This is the upright that carries a mannequin's upper body; we make 400 a year. Heights are from its foot, which stands on a 30 mm square hip bar.

- Top, at 620 mm: an 80 mm disc that carries the head.
- Right side: a 30 mm square shoulder bar, centred at 538.5 mm.
- Left side: the arm drive, held by M6 bolts at 345.5, 477.5, 510.5 and 570.5 mm. They pass right through your part from the right.
- Back: a control box on two M6 bolts at 43.5 and 213.5 mm, passing through from the front.

The bolts are tightened hard and must stay tight under an arm that swings all day. The worst load is a blow of 70 N fore and aft, 1,010 mm above the foot. It is damp in there.

Everything bolts or welds to a flat side, so a square tube suits better than a round one. I take 30 x 30 x 2 mm in S235, sawn to 620 mm.

Hard-tightened bolts would dish a 2 mm wall and then go slack. Each bolt therefore gets a sleeve inside the tube. The bolt hole is 6.6 mm through both walls, and the wall on the bolt's entry side is opened to 10.2 mm so that the sleeve slides in and stands against the far wall.

Those holes set the weakest section, at the lower box bolt, where they cut the front and back walls. The moment there is 70 × 0.966 = 68 N m. The remaining section of about 1,370 mm³ sees about 49 MPa, well under 235.

The spine is painted after welding, against the damp.

The model, in FreeCAD:

```python
"""Spine."""

import FreeCAD as App
import Part
from FreeCAD import Vector

SHAFT_X = 25
SHAFT_Z = 1420
SOLE_T = 24
CLEAR = {3: 3.4, 4: 4.5, 5: 5.5, 6: 6.6, 8: 9}
TUBE_WALL, TUBE_R = 2, 3
RAIL, RAIL_Z = 35, 38
SOCKET_WALL = 1.5
RAIL_TOP = RAIL_Z + RAIL / 2
DECK = RAIL_TOP + SOCKET_WALL
TUBE, POST_L, SPINE_L = 30, 770.5, 620
POST_Z = DECK + SOLE_T
HIP_Z = POST_Z + POST_L + TUBE / 2
SPINE_Z = HIP_Z + TUBE / 2
CRUSH_HOLE = 10.2
BRACKET_BOLTS = [(-SHAFT_X, y) for y in (32, -28, -61, -193)]
BOX_Z = 1010
BOX_BOLTS = (-85, 85)
SLEEVED = [(CLEAR[6], 2), (CRUSH_HOLE, 1)]
SPINE_HOLES = [*(("+Y", SHAFT_Z + z) for _, z in BRACKET_BOLTS), *(("-X", BOX_Z + z) for z in BOX_BOLTS)]
WAYS = {"-X": Vector(-1, 0, 0), "+Y": Vector(0, 1, 0)}


def rounded_bar(size, radius, length):
    bar = Part.makeBox(size, size, length, Vector(-size / 2, -size / 2, 0))
    corners = [e for e in bar.Edges if e.BoundBox.ZLength > length / 2]
    return bar.makeFillet(radius, corners)


def square_tube(size, wall, length, holes):
    part = rounded_bar(size, TUBE_R, length).cut(rounded_bar(size - 2 * wall, TUBE_R - wall, length))
    for face, z, d, walls in holes:
        way = WAYS[face]
        start = way * (size / 2) + Vector(0, 0, z)
        part = part.cut(Part.makeCylinder(d / 2, size * walls / 2, start, way * -1))
    return part


result = square_tube(TUBE, TUBE_WALL, SPINE_L,
                     [(face, z - SPINE_Z, d, walls) for face, z in SPINE_HOLES for d, walls in SLEEVED])
Part.show(result)
```
